A toy-sized generator is driven by a round belt from an engine's crank. This pulley goes on the generator. Distances are from the motor's front face.
- Shaft: 2 mm across with a flat 0.7 mm from its axis, 7 mm long. A boss round it stands 1 mm high.
- Belt: 1.5 mm round rubber, running 4 mm out. It pulls about 0.5 N on each side.
- The driving groove has an 18 mm pitch diameter. The generator must turn 1.1 to 1.4 times as fast.
- The base plate is 12.2 mm below the shaft's axis, and a post's foot begins 8.7 mm out.
- The pulley must not slip on the shaft, and the belt must not jump off.
- Speed: up to 2,800 rpm. Quantity: 20,000 a year.

I choose a 15 mm pitch diameter, which gives 18 / 15 = 1.2 times the crank's speed.

The pulley is injection-moulded in acetal, which is light and springy enough to press on a shaft. Its D-shaped bore is 1.94 mm for the 2 mm shaft, and the flat carries the torque.

At 5 mm wide and centred on the belt, it spans 1.5 to 6.5 mm from the motor. It clears the boss by 0.5 mm and the post's foot by about 2 mm.

The outside is 20 mm across, so it clears the base by 2.2 mm. The groove's floor lies 3.25 mm below the rim, more than twice the belt's thickness, which keeps the belt in. Its sides open by 10° each, and two slides in the mould, drawn apart square to the axis, can release it.

One face is hollowed between hub and rim. That leaves walls of about 1.4 mm under the groove and in the web, which cool evenly.

CAD program (FreeCAD, mm):

```python
"""Pulley. z = 0 is the belt's plane, 4 mm from the motor's front face; +z, the hollowed side, points away from the motor."""

import math

import FreeCAD as App
import Part
from FreeCAD import Vector

MOTOR_FLAT = 0.7  # from the axis to the flat on its shaft
PULLEY_D, PULLEY_W, PULLEY_PITCH_D, PULLEY_BORE, PULLEY_HUB_D, PULLEY_WALL = 20, 5, 15, 1.94, 5, 1.4
BELT_D = 1.5


def polar(radius, angle):
    return radius * math.cos(math.radians(angle)), radius * math.sin(math.radians(angle))


def revolved(wire):
    return Part.Face(wire).revolve(Vector(0, 0, 0), Vector(0, 0, 1), 360)


def belt_groove(pitch_d):
    floor, half = (pitch_d - BELT_D) / 2, 0.55 * BELT_D
    dx, z = polar(half, 100)
    x = floor + half + dx
    run, rise = polar(4, 10)
    start, end = Vector(x, 0, -z), Vector(x, 0, z)
    arc = Part.Arc(start, Vector(floor, 0, 0), end).toShape()
    sides = Part.makePolygon([end, Vector(x + run, 0, z + rise), Vector(x + run, 0, -z - rise), start])
    return revolved(Part.Wire([arc] + sides.Edges))


def flatted(diameter, z):
    radius = diameter / 2
    y = math.sqrt(radius**2 - MOTOR_FLAT**2)
    start, end = Vector(MOTOR_FLAT, -y, z), Vector(MOTOR_FLAT, y, z)
    arc = Part.Arc(start, Vector(-radius, 0, z), end).toShape()
    return Part.Face(Part.Wire([arc, Part.makeLine(end, start)]))


face, hub, rim = PULLEY_W / 2, PULLEY_HUB_D / 2, (PULLEY_PITCH_D - BELT_D) / 2 - PULLEY_WALL
web = PULLEY_WALL - face
profile = [
    (0, -face),
    (PULLEY_D / 2, -face),
    (PULLEY_D / 2, face),
    (rim + 0.1, face),
    (rim, web),
    (hub + 0.1, web),
    (hub, face),
    (0, face),
]
pulley = revolved(Part.makePolygon([Vector(x, 0, z) for x, z in profile + profile[:1]]))

circles = [e for e in pulley.Edges if isinstance(e.Curve, Part.Circle)]
pulley = pulley.makeFillet(0.3, [e for e in circles if abs(e.Curve.Radius - PULLEY_D / 2) < 1e-4])  # outer corners

circles = [e for e in pulley.Edges if isinstance(e.Curve, Part.Circle)]
pulley = pulley.makeFillet(0.7, [e for e in circles if abs(e.Curve.Center.z - web) < 1e-4])  # both sides of the web

pulley = pulley.cut(belt_groove(PULLEY_PITCH_D))
pulley = pulley.cut(flatted(PULLEY_BORE, -PULLEY_W).extrude(Vector(0, 0, 2 * PULLEY_W)))

result = pulley
Part.show(result)
```
